Fifty a year are needed of the lever that turns an aircraft's control surface. It sits on a 15.9 mm square torque tube, which lies on the hinge axis. Along that axis, measured from the middle of the hinge rib, a journal's flange ends at 6 mm and the surface's skin begins at 11 mm. The servo's axis is parallel, 130 mm ahead, and its arm has a radius of 60 mm; servo and surface must turn through equal angles. The rod end is held by an M6 screw, with the centre of its ball 16.9 mm from the rib's middle. The servo's peak of 30 N m puts 500 N on the ball, in either direction, outdoors.

Equal angles need equal radii, so the M6 hole is 60 mm from the hinge axis. The gap between flange and skin is 5 mm, and 4.76 mm plate fills it with 0.24 mm to spare.

I cut the lever by laser from 7075-T6. The stronger alloy suits a thread in so thin a plate; the hole is drilled and tapped afterwards.

A 16.03 mm square hole fits the tube, so torque passes through its flats and does not rest on adhesive alone. Round it, a 34 mm hub leaves 5.7 mm of metal at the square's corners. At the hole, 30 N m gives about 37 MPa in the plane of the plate. From the hub the lever tapers to a rounded end 18 mm wide, since bending falls to nothing at the rod end.

The model, in build123d:

```python
"""Horn. The hinge axis is the z axis, and the arm points to -y. The face on the journal's flange, 6 mm from the middle of the hinge rib, is z = 0."""

import math
from build123d import *

PLATE_5 = 4.76
TORQUE_TUBE = (15.875, 1.5)
ARM = 60


def flat(face):
    return face if face.normal_at().Z > 0 else -face


def rounded(*corners):
    """A face through corners (x, y), or (x, y, radius)."""
    points, edges, ends = [Vector(c[0], c[1]) for c in corners], [], []
    for k, corner in enumerate(points):
        radius = corners[k][2] if len(corners[k]) > 2 else 0
        back, on = (points[k - 1] - corner).normalized(), (points[(k + 1) % len(points)] - corner).normalized()
        half = math.radians(back.get_angle(on)) / 2
        ends.append([corner + way * (radius / math.tan(half)) for way in (back, on)])
        if radius:
            edges.append(Edge.make_three_point_arc(ends[-1][0], corner + (back + on).normalized() * (radius / math.sin(half) - radius), ends[-1][1]))
    edges += [Edge.make_line(ends[k - 1][1], ends[k][0]) for k in range(len(ends)) if (ends[k - 1][1] - ends[k][0]).length > 1e-6]
    return flat(Face(Wire(edges)))


def pane(x0, x1, y0, y1, radius=0):
    return rounded((x0, y0, radius), (x1, y0, radius), (x1, y1, radius), (x0, y1, radius))


def around(x, y, wide, high, radius=0):
    return pane(x - wide / 2, x + wide / 2, y - high / 2, y + high / 2, radius)


def disc(x, y, d):
    return Face(Wire.make_circle(d / 2, Plane((x, y, 0))))


def cut_out(*faces):
    add(list(faces), mode=Mode.SUBTRACT)


def holes(d, points):
    cut_out(*(disc(x, y, d) for x, y in points))


def torque_hole():
    return around(0, 0, TORQUE_TUBE[0] + 0.15, TORQUE_TUBE[0] + 0.15)


hub = 34
hole = torque_hole()

with BuildPart() as part:
    with BuildSketch():
        add([disc(0, 0, hub), disc(0, -ARM, 18)])
        lean = math.asin((hub / 2 - 9) / ARM)
        add(rounded(*((way * r * math.cos(lean), y - r * math.sin(lean)) for way, r, y in ((1, hub / 2, 0), (-1, hub / 2, 0), (-1, 9, -ARM), (1, 9, -ARM)))))
        cut_out(hole)
        holes(6, [(0, -ARM)])  # M6
    extrude(amount=PLATE_5)

result = part.part
```
